Wanted: one blade of a two-blade folding propeller, for the drone's three rotors that turn anticlockwise seen from above.

- Datum: the folding pivot, 35 mm from the shaft; x toward the tip.
- Propeller: 864 mm across, about 280 mm pitch. The next rotor's axis is 959 mm away.
- Pivot: a bronze bush, 16 mm outside and 12 mm long, is pressed into the blade. The space between the washers is 13.1 mm.
- The hub's shoulder is 14.5 mm inboard of the pivot and 32 mm wide; the blade swings at least 92 degrees both ways.
- Lift: 43 N in hover at 2,700 rpm, 108 N at 4,300 rpm.
- At 4,300 rpm each gram, 180 mm from the shaft, pulls with 36 N.
- Sun, spray and grit; 18,000 a year.

The pull and the lift's bending both load the root. At about 109 g the blade pulls with some 4 kN, so the eye is a solid 28 mm ring round the bush, and the shank keeps the full 13.1 mm depth and 26 mm width.

Such a lump of PA6-GF30 would cool slowly and void. Four slots, about 1.5 mm wide, core it from below and leave a 3.6 mm skin and five ribs that run along the pull. The shank still has about 276 mm2, or 14 MPa from the pull. The eye has less beside its bush: 2 x 6 x 13.1 = 157 mm2, or 25 MPa. The eye's bore and the slots' ends are the highest stressed spots and need a spin test.

The blade rises at 1.7 degrees. The pull then has a downward part of 4,000 x tan 1.7 = 119 N, which works against the 108 N of lift. The lift acts farther out, so roughly half of its bending stays in the root: 108 N x 250 mm / 2 = 13.5 N m. On the slotted shank's 600 mm3 this adds 22 MPa along the underside, 36 MPa in all. On the 343 mm3 of the eye's sides it adds up to 39 MPa, 64 MPa in all. Moist PA6-GF30 breaks at about 100 MPa, so no blade may fly before moist ones have passed the spin test, in air and above 4,300 rpm.

An oval neck, 15 mm thick, blends into the aerofoil by x = 50. The pitch falls from 19 degrees to 6 at the tip. The eye is cored and reamed.

The part in CadQuery (millimetres):

```python
"""Anticlockwise blade."""

import math
import cadquery as cq

DRAFT = 1
DEEP_DRAFT = 0.6
HUB_SEAT = 89.3
HUB_TOP = 104.2
BLADE_ROOT_D = 28
BLADE_NECK = 26
BLADE_SHANK = 24
BLADE_WASHER = 0.5
SPRING_ROOM = 0.8
BLADE_EYE = 16
BLADE_Z = (HUB_SEAT + SPRING_ROOM + HUB_TOP) / 2
BLADE_CONE = 1.7
BLADE_ROWS = [(16, 12, -12, 0, 12.6), (22, 12.4, -13.5, 0, 14.4), (30, 13, -16.5, 1, 15), (45, 14.5, -25, 9, 11.6), (65, 17, -43, 17, 7.2), (90, 19, -56, 19, 5.4), (130, 20, -53, 15.5, 4.8), (200, 19, -44, 11, 4.4),
              (280, 16, -33, 8.5, 3.6), (345, 13, -23, 7, 2.9), (380, 10, -16, 6, 2.4), (397, 5, -10, 6, 1.8)]
AEROFOIL_FROM = 50  # the neck leaves the shank as an oval, and has blended into the aerofoil this far from the pivot
BLADE_RUNOUT = 22  # the shank's corners slope away into the neck over this length
BLADE_SKIN, BLADE_SLOT, BLADE_SLOT_L = 3.6, 1.5, 80
BLADE_SLOTS = [(8.5, 9.3, -2), (12.5, 3, -3), (12.5, -3, -4), (8.5, -9.3, -5)]  # start and angle: they fan out along the pull and leave five deep ribs, unbroken from the eye to the aerofoil


def tan(angle):
    return math.tan(math.radians(angle))


def aerofoil(row, hand):
    """Points on the upper and the lower face, each from the leading to the trailing edge."""
    x, lead, trail, pitch, thick = row
    oval = min(max((AEROFOIL_FROM - x) / (AEROFOIL_FROM - BLADE_SHANK), 0), 1)
    faces = []
    for way in (1, -1):
        points = []
        for u in (0, 0.04, 0.15, 0.35, 0.6, 0.85, 1):
            y = lead + (trail - lead) * u
            camber = (lead - trail) * 0.12 * u * (1 - u) * min(pitch / 6, 1)
            half = 0.45 + (thick / 2 - 0.45) * math.sqrt(u) * (oval * 2 * math.sqrt(1 - u) + (1 - oval) * 2.6 * (1 - u))
            points.append(cq.Vector(x, hand * y, y * tan(pitch) + camber + way * half + max(x - BLADE_SHANK, 0) * tan(BLADE_CONE)))
        faces.append(points)
    return faces


def blade_spline(points):
    return cq.Edge.makeSpline(points, parameters=[0, 0.08, 0.2, 0.38, 0.6, 0.84, 1])


def blade_root():
    """The eye is a solid ring round its bush, and the shank is as deep as the eye."""
    half = HUB_TOP - BLADE_WASHER - BLADE_Z
    inset = half * tan(DRAFT)
    length = BLADE_SHANK + BLADE_RUNOUT
    runout = (
        cq.Workplane("XZ")
        .polyline([(BLADE_SHANK, half), (length, 1), (length, half)])
        .close()
        .extrude(BLADE_NECK, both=True)
    )
    return (
        cq.Workplane("XY")
        .center(length / 2, 0)
        .rect(length, BLADE_NECK)
        .workplane(offset=half)
        .rect(length - 2 * inset, BLADE_NECK - 2 * inset)
        .loft(ruled=True)
        .cut(runout)
        .union(cq.Workplane(obj=cq.Solid.makeCone(BLADE_ROOT_D / 2, BLADE_ROOT_D / 2 - inset, half)))
        .mirror("XY", union=True)
        .cut(cq.Workplane("XY").circle(BLADE_EYE / 2).extrude(half, both=True))
    )


def blade_wing(hand):
    """hand is 1 for a rotor that turns anticlockwise, seen from above."""
    sections = []
    for row in BLADE_ROWS:
        upper, lower = aerofoil(row, hand)
        sections.append(cq.Wire.assembleEdges([
            blade_spline(upper),
            cq.Edge.makeLine(upper[-1], lower[-1]),
            blade_spline(lower),
            cq.Edge.makeLine(lower[0], upper[0]),
        ]))
    return cq.Workplane(obj=cq.Solid.makeLoft(sections))


def slot_outline(inset=0):
    return (
        cq.Sketch()
        .rect(BLADE_SLOT_L - 2 * inset, BLADE_SLOT + 0.2 - 2 * inset)
        .vertices()
        .fillet(0.8 - inset)
    )


hand = 1

blade = blade_wing(hand).union(blade_root())
under_skin = blade.translate((0, 0, -BLADE_SKIN))

slot = (
    cq.Workplane("XY", origin=(BLADE_SLOT_L / 2, 0, -9))
    .placeSketch(slot_outline(), slot_outline(18 * tan(DEEP_DRAFT)).moved(cq.Location(cq.Vector(0, 0, 18))))
    .loft(ruled=True)
)
for x, y, angle in BLADE_SLOTS:
    placed = slot.rotate((0, 0, 0), (0, 0, 1), hand * angle).translate((x, hand * y, 0))
    blade = blade.cut(placed.intersect(under_skin))

result = blade
```
